A cleaning drone hangs its two-bladed rotors below its arms. This is the blade for rotors that turn clockwise, seen from above.

- Two blades lift 40 N together at 3,470 rpm in loaded hover, and 70 N at 4,600 rpm.
- The blade pivots on a 7 mm pin, parallel to the rotor's axis and 26 mm from it. It folds for transport and swings out by its own pull.
- Between the washers on the pin there is 6.0 mm of room. A wave spring under the lower washer presses on the root with 60 N and gives way if the root is a little thicker.
- The next rotor's axis is 678 mm away and carries the same size of propeller. The two must not touch.
- Rain, grit and detergent; crews replace chipped blades on site.
- 32,000 a year.

Large slow blades hover on the least power, so I use the room: the tip runs 317.5 mm from the axis, which leaves 43 mm between neighbouring propellers. At this volume the twisted shape has to be moulded, and PA6-GF30 gives stiffness at a low price per blade.

The chord grows to 46 mm a third of the way out and shrinks to 13 mm at the tip. Pitch falls from 23 to 7 degrees, close to a constant advance of 254 mm per turn over the outer blade. Thickness falls from 5.2 to 1.4 mm, which keeps mass near the pivot. The trailing edge is 0.9 mm, so the mould fills.

The root is a 25 mm disc, 6 mm thick, with a 7.2 mm hole. The blade weighs about 40 g, and at 4,600 rpm it pulls 0.040 × 0.145 × 482² = 1.35 kN. The neck, about 72 mm², sees 19 MPa, and the section through the hole 13 MPa. Lift bends the neck too: 35 N, centred about 0.16 m beyond it, makes 5.6 N·m, and on a section modulus of about 65 mm³ that would be 86 MPa in a rigid, flat blade. The blade's upward set and its pull take off much of this, but how much is still open. Voids in the thick root still need an overspeed test, and fatigue from bending an endurance run at full thrust.

The model, in CadQuery:

```python
"""Blade CW. The origin is the middle of the pivot hole, 26 mm from the rotor's axis; x runs to the tip and z points up."""

import math
import cadquery as cq

PIVOT_D = 7
BLADE_ROOT = (25, 6)
BLADE_ROWS = [(5, 10.5, -10.5, 0, 5.2, -2), (16, 11, -10, 4, 5.2, -1.9), (32, 17, -12, 17, 4.6, -2.4), (54, 22.5, -18.5, 23, 4.7, -3.8), (82, 23, -20, 21, 4.7, -3.8), (120, 22.5, -19, 15.5, 4.5, -2.6),
              (165, 21.5, -17, 12, 4, -1), (210, 20, -14, 10, 3.4, 0.8), (250, 17, -11, 8.5, 2.7, 2.4), (275, 13, -8.5, 7.5, 2, 3.4), (291.5, 6, -7, 7, 1.4, 4)]
BLADE_EDGE = 0.9
BLADE_NOSE = 0.02


def lean(length, angle):
    return length * math.tan(math.radians(angle))


def blade_station(row, share, height):
    """A point of a station: share runs from the leading to the trailing edge, height from the blade's flat underside."""
    x, lead, trail, pitch, _, rise = row
    y = lead + share * (trail - lead)
    return cq.Vector(x, y, rise + lean(y, pitch) + height - BLADE_EDGE / 2)


def blade_section(row):
    camber = [(BLADE_NOSE, 0), (0.09, 0.55), (0.3, 1), (0.55, 0.8), (0.8, 0.36), (1, 0)]
    back = [blade_station(row, share, BLADE_EDGE + full * (row[4] - BLADE_EDGE)) for share, full in camber]
    under = [back[-1], blade_station(row, 1, 0), blade_station(row, BLADE_NOSE, 0)]
    nose = cq.Edge.makeSpline([under[-1], blade_station(row, 0, BLADE_EDGE / 2), back[0]], parameters=[0, 0.5, 1])
    return cq.Wire.assembleEdges([cq.Edge.makeSpline(back, parameters=[share for share, _ in camber]), *(cq.Edge.makeLine(a, b) for a, b in zip(under, under[1:])), nose])


def make_blade_ccw():
    wing = cq.Solid.makeLoft([blade_section(row) for row in BLADE_ROWS])
    return (
        cq.Workplane("XY")
        .cylinder(BLADE_ROOT[1], BLADE_ROOT[0] / 2)
        .faces(">Z").workplane()
        .hole(PIVOT_D + 0.2)
        .union(cq.Workplane(obj=wing))
    )


result = make_blade_ccw().mirror("XZ")
```
